In the rotor head of our spraying helicopter a 12 mm spindle rocks inside the hub, cushioned by rubber rings. I need the small ring that closes their room on each side. Two a head, 600 a year.

Measured along the spindle from the mast's axis, the room for the rubber ends at 25.5 mm. The inner ring of the blade grip's bearing begins at 28 mm and is 15.8 mm across; your part sits between them and may touch nothing else of that bearing. The rubber cord is 4 mm thick and lies between the spindle and the hub's bore, which is 19 mm wide and ends at 26 mm.

The spindle rocks 3.3 degrees each way on a pin across the mast's axis, once a turn at 1,350 rpm, and your part rocks with it. The hub must never touch it.

The length is given, 28 - 25.5 = 2.5 mm, so the question is how wide the ring can be. A wide one supports the rubber better, but the spindle rocks: at 25.5 mm from the centre, 3.3 degrees moves it sideways by 1.5 mm. In a 19 mm bore a ring of 15.5 mm has 1.75 mm all round, so it clears the hub by about a quarter of a millimetre and still backs the cord to within 0.2 mm of its middle.

The cord's middle lies at (12 + 19) / 2 = 15.5 mm, so the rim meets it just where the rocking works the rubber over it, and a sharp one would cut in. That is why the 15.5 mm rim has a 0.2 mm radius on the rubber's side. The flat face ends at 15.1 mm.

On the bearing side the last 0.8 mm steps down to 14.5 mm. That land touches the inner ring well inside its edge and stays off the seal. The bore is 12.1 mm, so the spacer slides onto the spindle by hand.

I turn it from brass bar. It cuts cleanly at this size and does not rust in the spray.

CAD program (build123d, mm):

```python
"""Damper spacer. z = 0 is its face toward the rubber, 25.5 mm from the mast's axis; +z points outward, to the bearing."""

from itertools import accumulate
from build123d import *

GRIP_BEARING = (12, 24, 6)  # 6901-2RS, 1.46 kN static: the coning moment asks 0.6 kN in hover
DAMPER_D = 19
DAMPER_ROOM = 8.5
TEETER_HALF = 17
GRIP_FROM = 28
RIM_ROUND = 0.2  # the rim meets the cord at its middle, and must not cut in as the spindle rocks


def stepped(outside, inside=(), start=0, edge=0.3):
    """Half section of a turned piece: (diameter, length) steps outside and inside, from z = start, with its edges chamfered."""
    def stairs(steps):
        ends = [start, *(start + z for z in accumulate(length for _, length in steps))]
        return [Vector(d / 2, z) for (d, _), z0, z1 in zip(steps, ends, ends[1:]) for z in (z0, z1)]

    outer = stairs(outside)
    rest = outer[-1].Y - start - sum(length for _, length in inside)
    path = outer + stairs([*inside, (0, rest)] if rest > 1e-6 else inside)[::-1]
    points = []
    for a, b, c in zip(path[-1:] + path, path, path[1:] + path[:1]):
        size = min(edge, (b - a).length / 3, (c - b).length / 3)
        convex = (b - a).cross(c - b).Z > 0 and b.X > 0 and size > 0.12
        points += [b + (a - b).normalized() * size, b + (c - b).normalized() * size] if convex else [b]
    with BuildSketch(Plane.XZ) as sketch:
        Polygon(*points, align=None)
    return sketch.sketch


def turned(outside, inside=(), start=0, edge=0.3):
    """A plain turned piece."""
    with BuildPart() as piece:
        revolve(stepped(outside, inside, start, edge), Axis.Z)
    return piece.part


length = GRIP_FROM - TEETER_HALF - DAMPER_ROOM

with BuildPart() as spacer:
    add(turned([(DAMPER_D - 3.5, length - 0.8), (GRIP_BEARING[0] + 2.5, 0.8)], [(GRIP_BEARING[0] + 0.1, length)], edge=0))
    fillet(spacer.edges().filter_by(GeomType.CIRCLE).group_by(Axis.Z)[0].sort_by(SortBy.RADIUS)[-1], RIM_ROUND)

result = spacer.part
```
